Inside a robot's hollow forearm, three motors behind the elbow each drive a pinion farther forward. Design the shaft between them: it joins two couplings with hexagonal sockets, 19.1 mm across flats and 26 mm deep, of which the outer 8 mm widen into a funnel; their floors face each other 771 mm apart. It carries 11 N·m when the motor's brake drops and turns at up to 4,200 rpm, and the motor must draw off backward without anyone reaching inside. 180 are needed a year.

The sockets take standard hexagon bar of 19.05 mm, so I use that bar over the whole length and machine no ends. It is C45, sawn to 770 mm, which leaves 0.5 mm at each socket floor. The front end is bonded into its coupling. The rear end only slides in, so the motor comes off with its own coupling and the shaft stays behind.

Torque hardly loads it: 11 N·m gives about 8 MPa and 0.4° of twist. Speed is the real limit. Taken as hinged where the funnels end, 735 mm apart, the bar whirls at about 4,500 rpm. That is only some 7% above the top speed. The sockets' grip should raise it, but this has to be tested on the first arm.

The part in CadQuery (millimetres):

```python
"""Drive shaft."""

import math
import cadquery as cq

INCH = 25.4


def cos(angle):
    return math.cos(math.radians(angle))


HOUSING_BACK = -215
EXTENSION_END = 640
GEAR_ROOM_END = 730
PINION_SHAFT_X = (EXTENSION_END - 34, GEAR_ROOM_END + 12)
HEX_BAR = 0.75 * INCH
COUPLING_LONG = 62
HEX_DEEP = 26
COUPLING_X = (HOUSING_BACK + 6, PINION_SHAFT_X[0] + 28)
DRIVE_SHAFT_X = (COUPLING_X[0] + COUPLING_LONG - HEX_DEEP + 0.5, COUPLING_X[1] - COUPLING_LONG + HEX_DEEP - 0.5)


def make_drive_shaft():
    z0, z1 = DRIVE_SHAFT_X
    return cq.Workplane("XY").workplane(offset=z0).polygon(6, HEX_BAR / cos(30)).extrude(z1 - z0)


result = make_drive_shaft()
```
